This is the top surface of the drone's right wing. x runs out from the centre line, y aft, z up from the wing's parting plane.

It spans x = 270.2 to 1,361. The leading edge starts at y = 279 and sweeps 29°; the trailing edge starts at y = 748 and sweeps 19.3°. Inner face, in % of chord: 3.4 high at 5%, 4.7 at 10%, 6.4 at 30%, 5.5 at 50%, 3.5 at 70%, 1.2 at 90%.

Spars, ribs and two spanwise stringers support it from below. The stringers start at x = 474; between the ribs at x = 272 and 414, seven spanwise battens are bonded under the skin instead. An elevon hinges on the line from (696, 836) to (1,274, 1,057); its round nose turns beneath our edge. M4 bolts with 9 mm washers go in from above at (470, 480) and (470, 718). Four 2.2 mm screws hold an antenna on a 64 mm square centred at (656, 612).

Average lift is 340 Pa at 3 g. Full sun, up to 40 °C. Mass matters greatly. 60 a year.

Mass decides the thickness. At 0.6 mm the skin weighs about 230 g, and every further 0.1 mm adds nearly 40 g. The stringers, battens and ribs keep the panels small enough for so thin a sheet, though buckling is still to be tested.

ASA stands sunlight, and a sheet formed over one tool suits 60 a year. The section runs in straight lines from root to tip and opens downward, so the skin leaves the tool freely. A router then trims the outline and openings. The outside is painted, while the edges stay bare for glue.

The elevon's cut-out begins 4.5 mm ahead of the hinge line, so a lip covers the turning nose. Its corners are rounded at 2 mm, because a sharp corner would start a crack. The bolt holes are 12 mm, so that the washers pass through and bear on the structure below, not on the skin. The antenna's screws get 2.5 mm holes.

CAD program (build123d, mm):

```python
"""Right upper skin. It is built as the left one and then mirrored, so it lies at negative x."""

import functools
import math
from bisect import bisect
from build123d import *

SIDES = (1, -1)  # left, right
UP, DOWN = 1, -1
RIM = 0.08  # half the glue line between an upper and a lower skin
ROOT, TIP = 270, 1361
ROOT_GAP = 0.2
ROOT_LEAD, ROOT_TRAIL = 279, 748
LEAD_SWEEP, TRAIL_SWEEP = 29, 19.3
THICKNESS, REFLEX, REFLEX_AT = 0.10, 0.115, 0.84  # reflexed section of 10 %
WING_WALL = 0.6
BODY_LEAD = [(0, 1), (35, 9), (70, 42), (100, 83), (130, 130), (160, 176), (190, 216), (230, 254), (ROOT, ROOT_LEAD)]
BODY_TRAIL = [(0, 1200), (28, 1140), (45, 1067), (62, 976), (80, 881), (100, 810), (130, 760), (170, 737), (220, 734), (ROOT, ROOT_TRAIL)]
CROWN = [(0, 80), (150, 100), (300, 104), (450, 94), (600, 75), (750, 55), (900, 43), (1050, 39), (1200, 39)]
BELLY = [(0, 58), (150, 69), (300, 72), (450, 71), (600, 68), (750, 55), (900, 44), (1050, 39), (1200, 39)]
SHOULDER = {UP: 2.5, DOWN: 2.9}  # how full the body stays before it sinks into the wing
NOSE_ROUND, TAIL_ROUND = {UP: 105, DOWN: 125}, 130
ELEVON = (696, 1274)  # x of the ends on the hinge line
COVE_LIP = 4.5
HORN_X = 765
SERVO_WELL = (-15, -108, 54, 60)  # centre and size, along and across the hinge line from the horn
ANTENNA = (656, 612)
ANTENNA_PITCH = 64
BOOM_X = 470
BOOM_BOLTS = [(480, 17, 80), (718, 2, 65)]  # y, z of the head's seat, length
BOOM_FEED_Y = 600
PAD_D = 18
CUT = Mode.SUBTRACT


def tan(degrees):
    return math.tan(math.radians(degrees))


def faired(rows, at, first=None, last=None):
    """The value at `at` of a fair curve through rows, with the given slopes at its ends."""
    k = min(max(bisect([r[0] for r in rows], at) - 1, 0), len(rows) - 2)
    rate = lambda i: (rows[i + 1][1] - rows[i][1]) / (rows[i + 1][0] - rows[i][0])

    def slope(i):
        if i == 0:
            return rate(0) if first is None else first
        if i == len(rows) - 1:
            return rate(i - 1) if last is None else last
        before, after = rows[i][0] - rows[i - 1][0], rows[i + 1][0] - rows[i][0]
        return (rate(i - 1) * after + rate(i) * before) / (before + after)

    h = rows[k + 1][0] - rows[k][0]
    t = (at - rows[k][0]) / h
    return (1 - t) ** 2 * ((1 + 2 * t) * rows[k][1] + t * h * slope(k)) + t * t * ((3 - 2 * t) * rows[k + 1][1] + (t - 1) * h * slope(k + 1))


def lead(x):
    return ROOT_LEAD + (abs(x) - ROOT) * tan(LEAD_SWEEP) if abs(x) >= ROOT else faired(BODY_LEAD, abs(x), 0, tan(LEAD_SWEEP))


def trail(x):
    return ROOT_TRAIL + (abs(x) - ROOT) * tan(TRAIL_SWEEP) if abs(x) >= ROOT else faired(BODY_TRAIL, abs(x), 0, tan(TRAIL_SWEEP))


def naca(s):
    """Half the thickness of a NACA four-digit section of unit thickness, at the share s of its chord."""
    return 5 * (0.2969 * s**0.5 - 0.126 * s - 0.3516 * s**2 + 0.2843 * s**3 - 0.1036 * s**4)


def height(x, y, side):
    """How far the inner face of the skin lies above (UP) or below (DOWN) the parting plane."""
    front, back = y - lead(x), trail(x) - y
    if min(front, back) <= 0:
        return 0
    s = front / (front + back)
    chord = ROOT_TRAIL - ROOT_LEAD + (abs(x) - ROOT) * (tan(TRAIL_SWEEP) - tan(LEAD_SWEEP))
    wing = chord * (THICKNESS * naca(s) + side * REFLEX * s * (1 - s) * (REFLEX_AT - s) + 0.004 * s * math.sqrt(1 - s))
    if abs(x) >= ROOT:
        return wing
    share = (1 - (abs(x) / ROOT) ** SHOULDER[side]) ** 6
    pod = faired(CROWN if side == UP else BELLY, y) * math.sqrt(math.tanh(front / NOSE_ROUND[side]) * math.tanh(back / TAIL_ROUND))
    return wing + share * (pod - wing)


def inner_point(x, t, side):
    """On the skin's inner face; t runs from 0 at the leading edge to 1 at the trailing edge, in close steps at both."""
    y = trail(x) - (trail(x) - lead(x)) * math.cos(t * math.pi / 2) ** 2
    return Vector(x, y, side * (RIM + height(x, y, side)))


def inner_normal(x, t, side):
    t, e = min(max(t, 1e-4), 0.999), 5e-5
    across = inner_point(x + 0.01, t, side) - inner_point(x - 0.01, t, side)
    return across.cross((inner_point(x, t + e, side) - inner_point(x, t - e, side)).normalized()).normalized() * side


def skin_section(x, side, out, part=(0, 1), steps=40):
    """Points of the section at x of the face that lies `out` outside the skin's inner face."""
    points = []
    for t in spaced(*part, steps + 1):
        foot = x - out * inner_normal(x, t, side).X
        p = inner_point(foot, t, side) + inner_normal(foot, t, side) * out
        points.append(Vector(x, p.Y, side * RIM if t in (0, 1) else p.Z))
    return points


def skin_line(x, side, out, part=(0, 1)):
    points = skin_section(x, side, out, part)
    return Edge.make_spline(points, parameters=list(range(len(points))))


def lofted(wires, each):
    """One solid through all sections, lofted `each` steps at a time."""
    faces = [Face(wires[0]), Face(wires[-1])]
    for k in range(0, len(wires) - 1, each):
        faces += Shell.make_loft(wires[k : k + each + 1], ruled=each == 1).faces()
    return Solid(Shell(faces)).fix()


def layer(stations, first, second, part=(0, 1)):
    """A loft along x between two faces, each given as (side, out): a layer of the skin, or the room within it."""
    wires = []
    for x in stations:
        a, b = skin_line(x, *first, part), skin_line(x, *second, part)
        wires.append(Wire([a, Edge.make_line(a @ 1, b @ 1), b, Edge.make_line(b @ 0, a @ 0)]))
    return lofted(wires, 1 if stations[0] >= ROOT else 4)


def spaced(a, b, count):
    return [a + (b - a) * k / (count - 1) for k in range(count)]


def on_skin(x, y, side, out=0):
    """The plane that touches the skin at x, y; its z points outward."""
    h = lambda dx, dy: height(x + dx, y + dy, side)
    normal = Vector(h(-0.5, 0) - h(0.5, 0), h(0, -0.5) - h(0, 0.5), side).normalized()
    return Plane(Vector(x, y, side * (RIM + h(0, 0))) + normal * out, x_dir=Vector(normal.Z, 0, -normal.X) * side, z_dir=normal)


def hinge_y(x):
    return lead(x) + REFLEX_AT * (trail(x) - lead(x))


HINGE_SWEEP = math.degrees(math.atan2(hinge_y(TIP) - hinge_y(ROOT), TIP - ROOT))


def at_hinge(x, s=1):
    """On the hinge line of the left (1) or right (-1) wing: X along the line, Y aft."""
    return Location((s * x, hinge_y(x), 0), (0, 0, s * HINGE_SWEEP))


def servo_well(grow=0):
    u, v, along, across = SERVO_WELL
    with BuildSketch(mode=Mode.PRIVATE) as well:
        with Locations(at_hinge(HORN_X) * Pos(u, v)):
            RectangleRounded(along + 2 * grow, across + 2 * grow, 6 + grow)
    return well.sketch


def wing_skin_openings(side):
    (x0, x1), lip = ELEVON, COVE_LIP / math.cos(math.radians(HINGE_SWEEP))
    with BuildSketch(mode=Mode.PRIVATE) as openings:
        Polygon((x0, hinge_y(x0) - lip), (x1, hinge_y(x1) - lip), (x1, trail(x1) + 8), (x0, trail(x0) + 8), align=None)
        fillet(openings.vertices(), 2)
        with Locations([(BOOM_X, y) for y, _, _ in BOOM_BOLTS]):
            Circle(6 if side == UP else PAD_D / 2 + 0.4)
        if side == DOWN:
            with Locations((BOOM_X, BOOM_FEED_Y)):
                Circle(PAD_D / 2 + 0.4)
            add(servo_well(0.3))
    return openings.sketch


ANTENNA_SEATS = [on_skin(ANTENNA[0] + a * ANTENNA_PITCH / 2, ANTENNA[1] + b * ANTENNA_PITCH / 2, UP) for a in SIDES for b in SIDES]
ANTENNA_HOLES = [(seat, 2.5) for seat in ANTENNA_SEATS]
DRILL_REACH = 8


@functools.cache
def wing_skin(side):
    with BuildPart() as skin:
        add(layer(spaced(ROOT + ROOT_GAP, TIP, 13), (side, WING_WALL), (side, 0)))
        extrude(wing_skin_openings(side), 50, both=True, mode=CUT)
        for plane, d in ANTENNA_HOLES if side == UP else ():
            with Locations(plane):
                Cylinder(d / 2, 2 * DRILL_REACH, mode=CUT)
    return skin.part


part = wing_skin(UP)

with BuildPart() as right:
    add(part.mirror(Plane.YZ))

result = right.part
```
